The spindle of a hand-fed drill press turns inside a quill that moves down 120 mm. It holds the tool and is driven at its top end.

Heights are from the quill's lower face, quill raised.
- Tools: Morse 4 shanks (DIN 228), driven out with a drift. The quill's drift slot is 12.2 mm wide, from 67 to 107 mm; the blow must not reach the bearings.
- Nose bearing 40 x 62 x 12 at 0 to 12 mm, for radial load only.
- Shim, then thrust bearing 35 x 52 x 12, at 13 to 25 mm.
- Tail bearing, bore 25 mm, at 195.5 to 204.5 mm, with an M25 x 1.5 nut above.
- Drive: a sleeve that stays in place, splined inside from 220 to 280 mm (18 teeth, module 1) and open above with a 21 mm bore.
- Loads: 2,000 N upward, 50 Nm; up to 2,700 rpm.
- 1,500 a year.

Everything threads on from the top, so the diameters step down from a 46 mm nose through 40, 35 and 25 mm seats to 20 mm splines. The nose's shoulder passes the thrust through the first bearing's inner ring and the shim to the thrust bearing. Only the 40 mm seat is a press fit; the others slide, so the nut can set the play.

The splines run up to 377 mm. With the quill 120 mm down, 37 mm of them still engage in the sleeve.

The drift slot is 32 mm long, 4 mm shorter than the quill's at each end, so the drift bears on the spindle alone.

The thinnest solid section is the 15.4 mm neck below the splines, where twisting gives 16 x 50,000 / (pi x 15.4³) = 70 MPa. The socket leaves a wall of only 2.9 mm at the 35 mm seat. I use 42CrMo4, turned, with hobbed splines. The nose is induction hardened against daily tool changes, and seats and socket are ground.

The model, in CadQuery:

```python
"""Spindle, upright; z = 0 is 28 mm above the quill's lower face, so the brief's heights are z + 28."""

from math import acos, cos, degrees, pi, radians, sin, tan
import cadquery as cq

EDGE = 0.5
TIGHT, SLIDING = 0.015, 0.01  # grip of a bearing's ring that is pressed; play of its other ring, which slides into place


def polar(r, angle):
    return r * cos(radians(angle)), r * sin(radians(angle))


def stepped(z, *steps):
    """The (radius, z) outline of a shaft from z, by (diameter, end) steps, with its edges broken."""
    line = []
    for k, (d, end) in enumerate(steps):
        before, after = (not 0 <= j < len(steps) or d - steps[j][0] > 2 * EDGE for j in (k - 1, k + 1))
        line += [(d / 2 - EDGE, z), (d / 2, z + EDGE)] if before else [(d / 2, z)]
        line += [(d / 2, end - EDGE), (d / 2 - EDGE, end)] if after else [(d / 2, end)]
        z = end
    return line


QUILL_D = 58
NOSE_BEARING = (40, 62, 12)
TAIL_BEARING = (25, 42, 9)
THRUST_BEARING, THRUST_SHIM = (35, 52, 12), (45, 1)  # 51107, on a shim after DIN 988; its housing washer has 0.5 of room all round
COLLAR_Z = -28
QUILL_SKIRT = (48, 180)  # bore and foot of the quill's top, which passes round the drive sleeve and takes a tubular spanner for the spindle's nut
NOSE_TOP, TAIL_TOP = COLLAR_Z + NOSE_BEARING[2], QUILL_SKIRT[1] - 3.5
THRUST_Z, TAIL_Z = NOSE_TOP + THRUST_SHIM[1], TAIL_TOP - TAIL_BEARING[2]
NOSE_Z, SPINDLE_TOP, SPLINE_Z, SPLINE_TEETH, SPLINE_MODULE = -55, 349, 204, 18, 1
SPINDLE_THREAD, SPINDLE_NECK = (TAIL_TOP - 1, TAIL_TOP + 11.5), 15.4
TAIL_SEAT = (TAIL_Z - 1, TAIL_TOP - 2.5)  # its shoulder stands clear, so that the nut sets the bearings' play
THRUST_SEAT = (NOSE_TOP - 0.5, THRUST_Z + THRUST_BEARING[2] / 2)
SPINDLE_OUTSIDE = stepped(NOSE_Z, (46, COLLAR_Z), (NOSE_BEARING[0] + TIGHT, THRUST_SEAT[0]), (THRUST_BEARING[0] - SLIDING, THRUST_SEAT[1]), (34.5, 95),
                          (30, TAIL_SEAT[0]), (TAIL_BEARING[0] - SLIDING, SPINDLE_THREAD[1]), (SPLINE_MODULE * (SPLINE_TEETH + 2), SPINDLE_TOP))
MORSE_D, MORSE_TAPER, MORSE_DEEP, DRIFT_W, DRIFT_Z = 31.267, 19.254, 107, 12.2, (NOSE_Z + 98, NOSE_Z + 130)  # Morse 4 socket, DIN 228
MORSE = [(MORSE_D / 2, NOSE_Z), ((MORSE_D - MORSE_DEEP / MORSE_TAPER) / 2, NOSE_Z + MORSE_DEEP)]


def middle(span):
    return (span[0] + span[1]) / 2


def flank(module, teeth, backlash, root, tip):
    """Points (radius, degrees from the tooth's middle) up an involute flank of 20 degrees."""
    base, involute = module * teeth / 2 * cos(radians(20)), lambda a: tan(a) - a
    half = (pi / 2 - backlash / module) / teeth + involute(radians(20))
    start = max(base, root + 0.2)
    return [(r, degrees(half - involute(acos(min(base / r, 1))))) for r in (root, start, (start + tip) / 2, tip)]


def tooth_gaps(module, teeth, z0, z1, backlash, clear):
    """What a cutter takes away round involute teeth, one of them on +x, their tips left to the turned blank."""
    r = module * teeth / 2
    side = flank(module, teeth, backlash, r - 1.25 * module, r + module + clear)
    section = cq.Workplane("XY", origin=(0, 0, z0)).circle(12)
    for k in range(teeth):
        up, down = ([polar(r, 360 * k / teeth + way * a) for r, a in side] for way in (-1, 1))
        section = section.lineTo(*up[0]) if k else section.moveTo(*up[0])
        section = (
            section.lineTo(*up[1])
            .threePointArc(up[2], up[3])
            .lineTo(*down[3])
            .threePointArc(down[2], down[1])
            .lineTo(*down[0])
        )
    return section.close().extrude(z1 - z0)


blank = (
    cq.Workplane("XZ")
    .polyline([*SPINDLE_OUTSIDE, (0, SPINDLE_TOP), (0, MORSE[1][1]), *MORSE[::-1]])
    .close()
    .revolve(360, (0, 0, 0), (0, 1, 0))
)
neck_groove = (
    cq.Workplane("XY", origin=(0, 0, SPINDLE_THREAD[1]))
    .circle(QUILL_D / 2)
    .circle(SPINDLE_NECK / 2)
    .extrude(SPLINE_Z - SPINDLE_THREAD[1])
)
drift_slot = (
    cq.Workplane("XZ", origin=(0, 0, middle(DRIFT_Z)))
    .slot2D(DRIFT_Z[1] - DRIFT_Z[0], DRIFT_W, 90)
    .extrude(QUILL_D, both=True)
)
spline_gaps = tooth_gaps(SPLINE_MODULE, SPLINE_TEETH, SPLINE_Z, SPINDLE_TOP, backlash=0.1, clear=0.1)

result = blank.cut(neck_groove).cut(drift_slot).cut(spline_gaps)
```
